Every working block of a bench test fixture stands on this base. It lies on a housing top 350 wide and about 285 deep. Datum: middle of the front edge, x right, y rearward, mm.

- Housing nuts, M5: (±120,20) (±167,219) (120,273)
- Dowels, 4 × 12, half proud: (-127.5,130.4) (-104,171.1) (-21.5,154) (-21.5,202) (-83,65.5) (-55,91.5) (143.5,73) (156.5,64) (143.5,246) (156.5,237) (54,65) (54,81) (24,246) (58,246)
- M5 from above: (-102.1,106.4) (-96,184.9) (-21.5,140) (-21.5,216) (54,58) (54,88) (21,227) (66,227) (41,265)
- M4 from above: (-166.2,63.2) (-155.8,81.4) (125,61) (125,85) (166.5,73) (125,234) (125,258) (166.5,246)
- From below: M5 (-69,65.5) (-69,91.5); M8 (-152,265) (-112,265). The M5 heads hang in a window in the housing top, x ±150, y 32 to 196; the M8 heads in 16 mm holes through it

Worst load: 200 N along y between two blocks, 40 above the top; the narrower is 44 wide. Blocks get exchanged and must return to place. Indoors, 20 a year.

Fourteen dowels must agree with each other, so all of them are cut in one set-up from above. I buy 6061 plate already ground to 12 mm, screw it down through its own fixing holes and never turn it over. It is anodised afterwards.

The load gives 200 N × 46 mm = 9.2 N·m about the plate's middle. On a strip only 44 mm wide that is about 9 MPa, so strength is no issue. The thickness serves the holes: 10.5 mm of thread, and dowel seats reamed 7 mm deep to 3.98 for a press fit. Their 3.8 mm pilots run through.

The five housing screws sink into 10 mm bores, 5.5 deep, so their heads lie below the surface. Screws from below get plain clearance holes. The top front edge is rounded to R10, where the operator's wrists pass. There are also eight plain spare holes of 17, 10 and 5 mm.

CAD program (CadQuery, mm):

```python
"""Tooling plate."""

import cadquery as cq

WIDTH = 350
DEPTH = 285
TAP_DRILL = {3: 2.5, 4: 3.3, 5: 4.2, 8: 6.8}
CLEAR = {3: 3.4, 4: 4.5, 5: 5.5, 8: 9}
LEAD_IN = 0.5
DOWEL_PRESS = 3.98
DOWEL_PILOT = 3.8
PLATE_T, PLATE_EDGE_R = 12, 10  # the plate is bought ground to thickness
PLATE_THREAD, PLATE_REAM = 10.5, 7  # depths in holes that are drilled through
PLATE_SCREWS = [(-120, 20), (120, 20), (-167, 219), (167, 219), (120, 273)]
PLATE_BORE, PLATE_BORE_DEEP = 10, 5.5
SPARE_HOLES = {17: [(-161, 44), (161, 44), (0, 105)], 10: [(4, 213), (102, 213), (102, 263)], 5: [(-161, 29), (161, 29)]}
COLUMN_X = -132
CELL = 40
COLUMN_Y = DEPTH - CELL / 2
CORES = [(-CELL / 2, 0), (CELL / 2, 0)]
CYL_DEAD = 30
PUSHER_STROKE = 25
PUSHER_X = -69
PUSHER_Y = 55
PUSHER_RISER_L = CYL_DEAD + PUSHER_STROKE
PUSHER_RISER_SCREWS, PUSHER_RISER_DOWELS = [(0, -17), (0, 9)], [(-14, -17), (14, 9)]  # the screws come from below, the dowels sit in the top
CONNECTOR_Y = (73, 246)
RISER_L = 55
RISER_X = (WIDTH - RISER_L) / 2
RISER_SCREWS = [(-22.5, -12), (-22.5, 12), (19, 0)]
RISER_DOWELS = [(-4, 0), (9, -9)]
FRONT_HOLDER_X = 54
FRONT_HOLDER_SCREWS, FRONT_HOLDER_DOWELS = [(0, -15), (0, 15)], [(0, -8), (0, 8)]
REAR_HOLDER_X = 41
REAR_HOLDER_L = 50
REAR_HOLDER_SCREWS = [(-20, -19), (REAR_HOLDER_L / 2, -19), (0, 19)]  # the second stands in an open notch in the holder's edge, not in the plate
REAR_HOLDER_DOWELS = [(-17, 0), (17, 0)]
BEND_AT = (-100, 178)
BARREL_ANGLE = 60
NEST_SCREWS, NEST_DOWELS = [(-63, -34), (8, 0)], [(-55, 0), (-8, 0)]
HANDLE_REST_X = -21.5
HANDLE_REST_SCREWS, HANDLE_REST_DOWELS = [(0, -38), (0, 38)], [(0, -24), (0, 24)]
LANCE_REST_AT = -122
LANCE_REST_SCREWS = [(-10.5, 0), (10.5, 0)]


def at(x, y):
    return cq.Location((x, y, 0))


def placed(place, points):
    return [(place * at(x, y)).toTuple()[0][:2] for x, y in points]


NEST = at(*BEND_AT) * cq.Location((0, 0, 0), (0, 0, 1), BARREL_ANGLE)
LANCE_REST = NEST * at(LANCE_REST_AT, 0)
HANDLE_REST = at(HANDLE_REST_X, BEND_AT[1])
PUSHER_RISER = at(PUSHER_X, PUSHER_Y + PUSHER_RISER_L / 2)
RISERS = [at(RISER_X, y) for y in CONNECTOR_Y]
FRONT_HOLDER, REAR_HOLDER = at(FRONT_HOLDER_X, CONNECTOR_Y[0]), at(REAR_HOLDER_X, CONNECTOR_Y[1])
COLUMN = at(COLUMN_X, COLUMN_Y)
PLATE_TAPS = {
    5: placed(NEST, NEST_SCREWS) + placed(HANDLE_REST, HANDLE_REST_SCREWS) + placed(FRONT_HOLDER, FRONT_HOLDER_SCREWS) + placed(REAR_HOLDER, REAR_HOLDER_SCREWS),
    4: placed(LANCE_REST, LANCE_REST_SCREWS) + [p for riser in RISERS for p in placed(riser, RISER_SCREWS)],
}
PLATE_CLEAR = {5: PLATE_SCREWS + placed(PUSHER_RISER, PUSHER_RISER_SCREWS), 8: placed(COLUMN, CORES)}
PLATE_DOWELS = [p for place, points in ((NEST, NEST_DOWELS), (HANDLE_REST, HANDLE_REST_DOWELS), (PUSHER_RISER, PUSHER_RISER_DOWELS), *((riser, RISER_DOWELS) for riser in RISERS),
                                        (FRONT_HOLDER, FRONT_HOLDER_DOWELS), (REAR_HOLDER, REAR_HOLDER_DOWELS)) for p in placed(place, points)]

plate = (
    cq.Workplane("XY")
    .box(WIDTH, DEPTH, PLATE_T, centered=(True, False, False))
    .edges("<Y and >Z")
    .fillet(PLATE_EDGE_R)
    .faces(">Z")
    .workplane(origin=(0, 0, PLATE_T))
)
for d, points in SPARE_HOLES.items():
    plate = plate.pushPoints(points).cskHole(d, d + 2 * LEAD_IN, 90)
for d, points in PLATE_CLEAR.items():
    plate = plate.pushPoints(points).hole(CLEAR[d])
plate = plate.pushPoints(PLATE_SCREWS).cskHole(PLATE_BORE, PLATE_BORE + 2 * LEAD_IN, 90, PLATE_BORE_DEEP)
for d, points in PLATE_TAPS.items():
    plate = plate.pushPoints(points).cboreHole(TAP_DRILL[d], d, PLATE_THREAD)
plate = (
    plate.pushPoints(PLATE_DOWELS)
    .hole(DOWEL_PILOT)
    .pushPoints(PLATE_DOWELS)
    .cskHole(DOWEL_PRESS, DOWEL_PRESS + 2 * LEAD_IN, 90, PLATE_REAM)
)

result = plate
```
